The front cover closes a DIN rail contactor to IP20, at -25 to 55 °C. Millimetres, from the middle of the rail face: x right, y up, z forward.

- Housing: 35.8 × 85, ends at z 35.5. Rivets, 3 thick: y ±25.
- Switchboard plate: z 45, window 46 high. The front passes through, to z 65 at most.
- Main screws: x ±5 and ±13, y ±31.5, in plastic tubes 6.6 thick that end at z 42.4.
- Coil screws: y ±37. Their 5.6 heads must stay in. Drivers are 4.5 thick.
- Coil links: fronts at z 30, y ±40.6; hold them back.
- Circuit board: 1 thick, x 14.6, front edge z 41.5, ends y ±27.5.
- Magnet: front at z 54.4; a 14 mm rubber ring pushes 40 N. It may shift 0.5.
- Flag: x -11.5, y -11. Its eye, y -19.2, z 42 to 44.5, drives a left-hand switch.

Yearly need: 300,000.

The plate's window sets the outline. The nose is 45 mm high, 1 mm less than the window, and the shoulders stop at 44 mm, 1 mm behind the plate. The arched front ends at 58 mm.

Flame-retardant glass-filled polyamide insulates the live parts behind it. The cover is injection moulded, with a side slide for the 9 × 2.4 mm switch slot. Tongues lap 4 mm into the housing along the middle 59 mm of each side and 15.6 mm of each end, so the seam there gives no straight way to the coil circuit. The corners have no such tongues; there the tubes guard the main screws.

The rubber ring has 2.1 mm of room at the middle. Two ribs stiffen the front and end 0.4 mm from the magnet, so they catch it after a hard blow.

Driver holes are 4.6 mm over the main screws and 4.8 mm over the coil screws, where collars hold back the 5.6 mm heads. Fingers hold the coil links, and two forks the circuit board's front edge. The flag shows through a 6.4 × 2.6 mm window.

CAD program (CadQuery, mm):

```python
"""Cover."""

import cadquery as cq

WIDTH, HEIGHT, NOSE = 35.8, 85, 45
SEAM = 35.5
SHOULDER = 44
FRONT = 58
CROWN = 1
WALL, COVER_WALL, SKIN, RIB, DRAFT = 1.3, 1.85, 1.5, 1.2, 0.5
COVE, ROOT = 0.6, 0.35  # inside radii of open shells, and among ribs
LAP = 4
LAP_T = 0.85
SIDE_LAP = 59
END_LAP = 15.6
INNER, OUTER, SCREW_Y, COIL_Y, RIVET_Y = 5, 13, 31.5, 37, 25
DRIVER_D = 4.6
RIVET_D = 3
RIVET_SEAT = 4.9
WINDOW, WINDOW_W, WINDOW_H, LINE_Y = (-11.5, -11), 6.4, 2.6, -17.8
SEAL_X = 9.2
AUX_Y = -19.6
AUX_Z = 43
SLIT_X, SLIT_W, SLIT_H = 13.7, 4.8, 1.8
CATCH_X = 13.5
TONGUE_W = 4
COIL_CAGE = (3, 0.5, 5.4, 3.8, 0.8)
LINK_Z = 29.6
LINK_T = COIL_CAGE[4]
TUBE_D = 6.6
IRON = 3
YOKE_Z = 51.4
BOARD_X = 15.1
BOARD_Z = 34.5
BOARD_L = 55
BOARD_H = 14
BOARD_T = 1
BUFFER_D = 14
ENDS, POLES, MIDDLE = (1, -1), (-OUTER, -INNER, INNER, OUTER), [(0, 0)]
TERMINALS = [(x, end) for x in POLES for end in ENDS]


def pair(x, y):
    return [(x, y), (-x, -y)]


def four(x, y):
    return pair(x, y) + pair(-x, y)


def poles(y):
    return [(x, end * y) for x, end in TERMINALS]


def stand(piece, places, z0, z1):
    """Copies of an upright piece, set at z0 and pointing toward z1."""
    turn = 180 if z1 < z0 else 0
    solid = piece.val()
    copies = [solid.moved(cq.Location((x, y, z0), (1, 0, 0), turn)) for x, y in places]
    return cq.Workplane(obj=cq.Compound.makeCompound(copies))


def block(places, w, h, z0, z1, r=0, draft=DRAFT):
    """A pad or pocket, w x h at z0, that narrows by the draft toward z1."""
    outline = cq.Sketch().rect(w, h)
    if r:
        outline = outline.vertices().fillet(r)
    piece = cq.Workplane("XY").placeSketch(outline).extrude(abs(z1 - z0), taper=draft)
    return stand(piece, places, z0, z1)


def peg(places, d, z0, z1, draft=0):
    """A round boss or hole, d across at z0."""
    piece = cq.Workplane("XY").circle(d / 2).extrude(abs(z1 - z0), taper=draft)
    return stand(piece, places, z0, z1)


def laps(play=0):
    """Places and sizes of the cover's tongues, or of the rebates that take them."""
    inset = COVER_WALL - LAP_T / 2
    return [
        (pair(WIDTH / 2 - inset, 0), LAP_T + play, SIDE_LAP + 2 * play),
        (pair(0, HEIGHT / 2 - inset), END_LAP + 2 * play, LAP_T + play),
    ]


CROWN_R = ((NOSE / 2) ** 2 + CROWN ** 2) / (2 * CROWN)


def cover_solid(inset, skin):
    # the front is arched from top to bottom
    arch = (
        cq.Workplane("YZ", origin=(-WIDTH, 0, FRONT - CROWN_R))
        .circle(CROWN_R - skin)
        .extrude(2 * WIDTH)
    )
    return (
        block(MIDDLE, WIDTH - 2 * inset, HEIGHT - 2 * inset, SEAM, FRONT + 1)
        .intersect(arch)
        .cut(block(pair(0, NOSE / 2 - skin + 15), 40, 30.25, FRONT, SHOULDER - skin))
    )


def aux_slot():
    return (
        cq.Workplane("YZ", origin=(-WIDTH / 2 - 0.5, AUX_Y, AUX_Z))
        .slot2D(9, 2.4, 90)
        .extrude(COVER_WALL + 1)
    )


def slits():
    """Open through the root of the nose, for a terminal cap."""
    top = SHOULDER + SLIT_H
    wedge = (
        cq.Workplane("YZ", origin=(-WIDTH, 0, 0))
        .polyline([(0, SEAM), (NOSE / 2 + 0.055 * (top - SEAM), SEAM), (NOSE / 2, top), (0, top)])
        .close()
        .extrude(2 * WIDTH)
    )
    cores = block([(side * SLIT_X, NOSE / 2 - 0.8) for side in ENDS], SLIT_W, 2.2, SEAM, top)
    return cores.intersect(wedge).mirror("XZ", union=True)


inside, line = SHOULDER - SKIN, FRONT - LINE_Y ** 2 / (2 * CROWN_R)


def outer_rim(edge):
    """The edges round the front, and those across the ends of the shoulders."""
    c = edge.Center()
    return c.z > FRONT - 2 * CROWN or (abs(c.y) > 42 and c.z > SHOULDER - 0.1)


def inside_corner(edge):
    """Leaves out the open rim and the root of the nose."""
    c = edge.Center()
    return c.z > SEAM + 0.1 and (abs(c.z - inside) > 0.1 or abs(c.y) > NOSE / 2)


cover = cover_solid(0, 0).edges().filter(outer_rim).fillet(0.7)
cover = cover.cut(cover_solid(COVER_WALL, SKIN))
hollow = cq.selectors.BoxSelector(
    (WALL - WIDTH / 2, WALL - HEIGHT / 2, SEAM - 1),
    (WIDTH / 2 - WALL, HEIGHT / 2 - WALL, FRONT),
    boundingbox=True,
)
cover = cover.edges(hollow).filter(inside_corner).fillet(COVE)

for lap in laps():
    cover = cover.union(block(*lap, SEAM, SEAM - LAP))
cover = cover.cut(peg(four(OUTER, SCREW_Y), TUBE_D + 0.2, SEAM, inside, DRAFT))

# ribs that stiffen the front and stop the magnet
rib_y, rib_z = BUFFER_D / 2 + 1.2, YOKE_Z + IRON + 0.4
cover = cover.union(block(pair(0, rib_y), WIDTH - 3, 0.9, FRONT - SKIN, rib_z))


def rib_root(edge):
    """Where the ribs meet the front and the sides, but not their free edges."""
    c = edge.Center()
    return abs(abs(c.y) - rib_y) < 0.6 and (c.z > rib_z + 0.2 or abs(c.x) > 1)


cover = cover.edges().filter(rib_root).fillet(ROOT)

# collars that keep the coil screws back
cover = cover.union(peg(pair(0, COIL_Y), DRIVER_D + 2, inside, inside - 0.5))
# fingers that hold the coil links down
cover = cover.union(block(pair(0, COIL_Y + 3.6), TONGUE_W - 0.2, 1.2, inside, LINK_Z + LINK_T / 2))

# forks over the board's edge
grips = [(BOARD_X - BOARD_T / 2, end * (BOARD_L / 2 - 1.5)) for end in ENDS]
board_top = BOARD_Z + BOARD_H / 2
cover = cover.union(block(grips, 3.6, RIB, inside, board_top - 1.2))
cover = cover.cut(block(grips, BOARD_T + 0.4, 2, board_top - 1.2, board_top + 0.1, draft=7))

cover = cover.union(peg(pair(0, RIVET_Y), 7, inside, SEAM, draft=DRAFT))
cover = cover.cut(peg(pair(0, RIVET_Y), RIVET_SEAT, SHOULDER, SEAM + SKIN, DRAFT))
cover = cover.cut(peg(pair(0, RIVET_Y), RIVET_D + 0.2, SEAM + SKIN, SEAM))

# tabs that locate it in the base
cover = cover.union(
    block(four(CATCH_X + 0.6, HEIGHT / 2 - WALL - 0.6), 4.8, 1.1, SEAM, SEAM - 3, r=ROOT)
)
cover = cover.union(
    block(four(CATCH_X + 0.7, HEIGHT / 2 - WALL - 0.4), 5.2, 1.7, inside + 0.5, SEAM)
)
cover = cover.union(block(pair(SEAL_X, COIL_Y + 0.6), 4.2, 7.8, inside + 0.5, SEAM, r=1.5))

# eyes for a sealing wire
eye = (
    cq.Workplane("XY")
    .moveTo(-1.15, -2.4)
    .lineTo(1.15, -2.4)
    .lineTo(1.15, 1.25)
    .threePointArc((0, 2.4), (-1.15, 1.25))
    .close()
    .extrude(SHOULDER - SEAM, taper=DRAFT)
)
eye = stand(eye, [(SEAL_X, COIL_Y)], SHOULDER, SEAM)
cover = cover.cut(eye).cut(eye.rotate((0, 0, 0), (0, 0, 1), 180))
cover = cover.cut(block(pair(SEAL_X, HEIGHT / 2 - 1.5), 2, 4, SEAM, SEAM + 1.5))
cover = cover.cut(slits())

for places, d in ((poles(SCREW_Y), DRIVER_D), (pair(0, COIL_Y), DRIVER_D + 0.2)):
    cover = cover.cut(peg(places, d, SHOULDER, inside - 0.5))
    cover = cover.cut(peg(places, d + 0.8, SHOULDER, SHOULDER - 0.4, 45))

cover = cover.cut(
    block([WINDOW], WINDOW_W, WINDOW_H, FRONT, FRONT - SKIN - CROWN / 2, r=0.6, draft=3)
)
cover = cover.cut(block([(0, LINE_Y)], WIDTH + 1, 0.5, line + 0.1, line - 0.15, draft=15))
cover = cover.cut(aux_slot())

result = cover
```
